A warehouse robot's lift turns on two cross shafts, and each shaft end needs its bearing held in a 12 mm steel side plate. The bearing is a spherical plain one, 40 x 62 mm, with an outer ring 22 mm wide and an inner ring 28 mm wide. Measured from the plate's outer face, its centre lies 8 mm inward; the plate has an 80 mm bore and four M8 threads on a 98 mm circle, and the housing goes in from outside. The radial load reaches 9 kN while the shaft swings slowly through 118°. The plates are welded without later machining, so two bores may be slightly out of line. We need 3200 a year, for dry indoor use.

Because the bearing aligns itself, the housing only has to sit square in its own plate. I turn it from C45, with pilot, flange face and bearing seat cut in one chucking so that they run true to each other.

The 79.9 mm pilot carries the load straight into the plate: 9000/(80 × 12) = 9.4 MPa. The four M8 screws only hold the 114 mm flange, 8 mm thick, against the face.

The pilot is 19 mm long, so it reaches past the plate and covers the outer ring to its inner end. The seat is 61.98 mm for a light press on the 62 mm ring, and leaves 0.5 mm of end play at its floor. There a lip with a 54 mm opening keeps the outer ring from moving outward. The wider inner ring reaches into that opening and can still tilt.

The part in CadQuery (millimetres):

```python
"""Bearing housing."""

from math import cos, radians, sin
import cadquery as cq

SPINE_X = 118
SPINE_T = 12
END_PLAY = 0.5  # on each side of what lies between two welded plates
SPHERICALS = {30: (47, 22, 18, 40.7), 40: (62, 28, 22, 53)}  # ISO 12240-1 series E: bore, then outside, inner and outer ring's width, sphere
JOURNAL_D = 40
SHOULDER_X = 108
HOUSING_D, HOUSING_FLANGE = 80, 8
CLEAR = {3: 3.4, 4: 4.5, 5: 5.5, 6: 6.6, 8: 9, 10: 11}  # ISO 273 holes


def polar(r, angle):
    return r * cos(radians(angle)), r * sin(radians(angle))


def circle_of(pcd, count, start=0, at=(0, 0)):
    return [(at[0] + x, at[1] + y) for x, y in (polar(pcd / 2, start + 360 * k / count) for k in range(count))]


HOUSING_SCREWS = circle_of(98, 4, 45)


def stepped(start, steps, edge=0.5, bore=False):
    """The line of a shaft or bore as (diameter, z), from steps of (diameter, end); each open edge is chamfered."""
    way, line = -1 if bore else 1, []
    for k, (d, end) in enumerate(steps):
        opens = [not 0 <= j < len(steps) or way * (d - steps[j][0]) > 2 * edge for j in (k - 1, k + 1)]
        line += [(d - 2 * way * edge, start), (d, start + edge)] if opens[0] else [(d, start)]
        line += [(d, end - edge), (d - 2 * way * edge, end)] if opens[1] else [(d, end)]
        start = end
    return line


BEARING_D, BEARING_INNER_W, BEARING_OUTER_W, _ = SPHERICALS[JOURNAL_D]
BEARING_X = SHOULDER_X + BEARING_INNER_W / 2
HOUSING_FLOOR = BEARING_X + BEARING_OUTER_W / 2 + END_PLAY - SPINE_X - SPINE_T
HOUSING_LINE = stepped(-19, [(HOUSING_D - 0.1, 0), (114, HOUSING_FLANGE)])
HOUSING_BORE = stepped(-19, [(BEARING_D - 0.02, HOUSING_FLOOR), (54, HOUSING_FLANGE)], bore=True)

result = (
    cq.Workplane("XZ")
    .polyline([(d / 2, z) for d, z in HOUSING_LINE + HOUSING_BORE[::-1]])
    .close()
    .revolve(360, (0, 0, 0), (0, 1, 0))
    .faces(">Z")
    .workplane(origin=(0, 0, 0))
    .pushPoints(HOUSING_SCREWS)
    .hole(CLEAR[8])
)
```
